This is the housing and cylinder of a pneumatic sprue gripper, 1,500 a year, at most 15 mm thick. From the block's rear face (x) and the clamp's axis (y), it must fit a 12 mm clamp over 14 mm behind x = 0, and offer M4 threads at (4, ±8) and (30, 0) and an M5 air port at the rear end, whose gasket bead is 6.9 mm across. Two opposed pistons for an 18 x 10 mm oval bore work across it at x = 17 at 5 bar; their seals, 0.1 mm oversize all round, enter from the sides and seal within 6.1 mm of the middle. Two 5.7 mm thick jaws turn on 3 x 12 mm dowels at (33.5, ±10), each loaded with 143 N. Their heels stop on a face through y = ±6.1 beside the pivot, sloping 14 degrees outward to the rear, and their roots at x = 44 on the axis. A 6.3 mm spring crosses between the jaws at x = 38.5.

The body holds pressure, guides two jaws and is held in a clamp, so it is milled from 7075-T6 bar, its shank is turned, and it is hard anodised for the sliding seals. At 13 mm thick it keeps 1.5 mm over the bore's flats; as a fixed strip 8 mm wide, that wall sees about 7 MPa.

The bore runs right through, so both mouths can be milled. Each jaw slot is 5.85 mm wide, which leaves 0.1 mm of play after coating, and cuts into the bore's front end. There the wall stands back 0.5 mm down to y = 7.8, and a 30 degree cone leads the seal's lip past the edge into the closed bore.

The slots' sloping floors are the opening stops, and a 6.5 mm wide tab at x = 44 is the inner one. The shank is cut to 11.95 mm to leave room for the coating. Dowel holes of 2.98 mm give a press fit, about 0.025 mm tight on a 3 m6 dowel. They must be plugged during anodising: the coating would close them by about another 0.025 mm, and the doubled squeeze would overstrain the 1.5 mm of wall beside them.

CAD program (CadQuery, mm):

```python
"""Body."""

from math import radians, tan
import cadquery as cq

BODY_L, BODY_W, BODY_T = 43, 26, 13
SIDE_CHAMFER, NOSE_CHAMFER, EDGE_BREAK = 1, 3, 0.2
TAB_X, TAB_W = 44, 6.5  # the nose's tab stops a jaw that is forced past the middle
SHANK_D, SHANK_L, SHANK_CHAMFER, SHANK_FILLET = 12, 16.5, 0.8, 0.2  # for a 12 mm clamp connector
SHANK_PLAY = 0.05  # room for the anodising
MOUNT_D, MOUNT_HOLES = 4, [(4, 8), (4, -8), (30, 0)]  # ISO metric M4 x 0.7, right through
PIVOT_X = 33.5
PIVOT_Y = 10
PIVOT_HOLE_D = 2.98  # the dowels are pressed into both cheeks
BORE_X, BORE_L, BORE_W = 17, 18, 10  # the oval cylinder
LEAD_IN, LEAD_IN_ANGLE = 0.3, 30  # at the mouths of the cylinder, the slots and the spring's hole
THROAT_D, THROAT_RELIEF, THROAT_Y = 9.5, 0.5, 7.8
SLOT_W = 5.85  # leaves the jaws 0.1 of side play after anodising
FLOOR_Y, FLOOR_ANGLE = 6.1, 14  # the slots' floor, beside the pivot; it rises toward the bore
SPRING_X, SPRING_HOLE_D = 38.5, 7
PORT_D, PORT_PITCH, PORT_DEPTH = 5, 0.8, 6  # ISO metric M5 x 0.8 air port
PORT_DRILL_DEPTH, PORT_CHAMFER, PASSAGE_D = 11, 0.3, 2
DRILL_POINT = 140  # the port's floor


def on_slope(start, angle, x):
    """The point at x on the line that leaves start at an angle."""
    return x, start[1] + (x - start[0]) * tan(radians(angle))


LEAD_IN_DEPTH = LEAD_IN / tan(radians(LEAD_IN_ANGLE))
THROAT_X = BORE_X + BORE_L / 2 + THROAT_RELIEF - THROAT_D / 2
PIVOTS = [(PIVOT_X, -PIVOT_Y), (PIVOT_X, PIVOT_Y)]
FACE_HOLES = [(MOUNT_HOLES, MOUNT_D, EDGE_BREAK), (PIVOTS, PIVOT_HOLE_D, LEAD_IN)]
SLOT_FLOOR = [on_slope((PIVOT_X, FLOOR_Y), -FLOOR_ANGLE, x) for x in (BORE_X + BORE_L / 2 - 2, TAB_X)]


def body_half_outline():
    """The block from above, from its rear corner to the tab."""
    y = BODY_W / 2
    return [(0, y), (BODY_L - NOSE_CHAMFER, y), (BODY_L, y - NOSE_CHAMFER), (BODY_L, TAB_W / 2), (TAB_X, TAB_W / 2)]


def facing_in(x, y, way):
    """A workplane on one side of the body that faces its middle."""
    return cq.Workplane(cq.Plane(origin=(x, way * y, 0), xDir=(-1, 0, 0), normal=(0, -way, 0)))


half = body_half_outline()
core_r = (PORT_D - PORT_PITCH) / 2

# block, with its long edges and its nose chamfered
block = cq.Workplane("XY").box(TAB_X, BODY_W, BODY_T, centered=(False, True, True))
side = block.edges("|Y and >X").chamfer(NOSE_CHAMFER).edges("|Y and <X").chamfer(EDGE_BREAK)
outline = cq.Workplane("XY").polyline([(x, -y) for x, y in half] + half[::-1]).close().extrude(BODY_T, both=True)
body = block.edges("|X").chamfer(SIDE_CHAMFER).intersect(side).intersect(outline)

# shank
body = body.union(cq.Workplane("YZ").circle((SHANK_D - SHANK_PLAY) / 2).extrude(-SHANK_L))
body = body.edges("%CIRCLE").edges("<X").chamfer(SHANK_CHAMFER)
body = body.edges("%CIRCLE").edges(">X").fillet(SHANK_FILLET)

# oval cylinder, with a lead-in at each mouth
body = body.cut(cq.Workplane("XZ", origin=(BORE_X, 0, 0)).slot2D(BORE_L, BORE_W).extrude(BODY_W, both=True))
for way in (1, -1):
    body = body.cut(
        facing_in(BORE_X, BODY_W / 2, way)
        .slot2D(BORE_L + 2 * LEAD_IN, BORE_W + 2 * LEAD_IN)
        .workplane(offset=LEAD_IN_DEPTH)
        .slot2D(BORE_L, BORE_W)
        .loft(ruled=True)
    )

# jaw slots
for way in (1, -1):
    slot = [*SLOT_FLOOR, (TAB_X, BODY_W), (SLOT_FLOOR[0][0], BODY_W)]
    body = body.cut(
        cq.Workplane("XY").polyline([(x, way * y) for x, y in slot]).close().extrude(SLOT_W / 2, both=True)
    )

# the opening spring's hole
body = body.cut(cq.Workplane("XZ", origin=(SPRING_X, 0, 0)).circle(SPRING_HOLE_D / 2).extrude(BODY_W, both=True))

# on each side: the seal's throat, and the lead-ins for the spring and the jaw
for way in (1, -1):
    throat = facing_in(THROAT_X, THROAT_Y, way)
    body = body.cut(throat.circle(THROAT_D / 2).extrude(3 * THROAT_RELIEF, taper=LEAD_IN_ANGLE))
    body = body.cut(facing_in(THROAT_X, THROAT_Y, way).circle(THROAT_D / 2).extrude(THROAT_Y - BODY_W))
    body = body.cut(
        facing_in(SPRING_X, BODY_W / 2, way)
        .circle(SPRING_HOLE_D / 2 + LEAD_IN)
        .extrude(2 * LEAD_IN_DEPTH, taper=LEAD_IN_ANGLE)
    )
    outer, inner = way * BODY_W / 2, way * (BODY_W / 2 - 2 * LEAD_IN_DEPTH)
    body = body.cut(
        cq.Workplane("YZ", origin=(BORE_X, 0, 0))
        .polyline([
            (outer, -SLOT_W / 2 - LEAD_IN),
            (outer, SLOT_W / 2 + LEAD_IN),
            (inner, SLOT_W / 2 - LEAD_IN),
            (inner, -SLOT_W / 2 + LEAD_IN),
        ])
        .close()
        .extrude(TAB_X - BORE_X)
    )

# air port and passage
point = (core_r - PASSAGE_D / 2) / tan(radians(DRILL_POINT / 2))
body = body.cut(
    cq.Workplane("XY", origin=(-SHANK_L, 0, 0))
    .polyline([
        (0, 0), (SHANK_L + BORE_X, 0), (SHANK_L + BORE_X, PASSAGE_D / 2), (PORT_DRILL_DEPTH + point, PASSAGE_D / 2),
        (PORT_DRILL_DEPTH, core_r), (PORT_DEPTH, core_r), (PORT_DEPTH, PORT_D / 2), (PORT_CHAMFER, PORT_D / 2),
        (0, PORT_D / 2 + PORT_CHAMFER),
    ])
    .close()
    .revolve(360, (0, 0, 0), (1, 0, 0))
)

# mounting and pivot holes, countersunk on both faces
for face in (">Z", "<Z"):
    for places, d, sink in FACE_HOLES:
        body = body.faces(face).workplane(origin=(0, 0, 0)).pushPoints(places).cskHole(d, d + 2 * sink, 90)

result = body
```
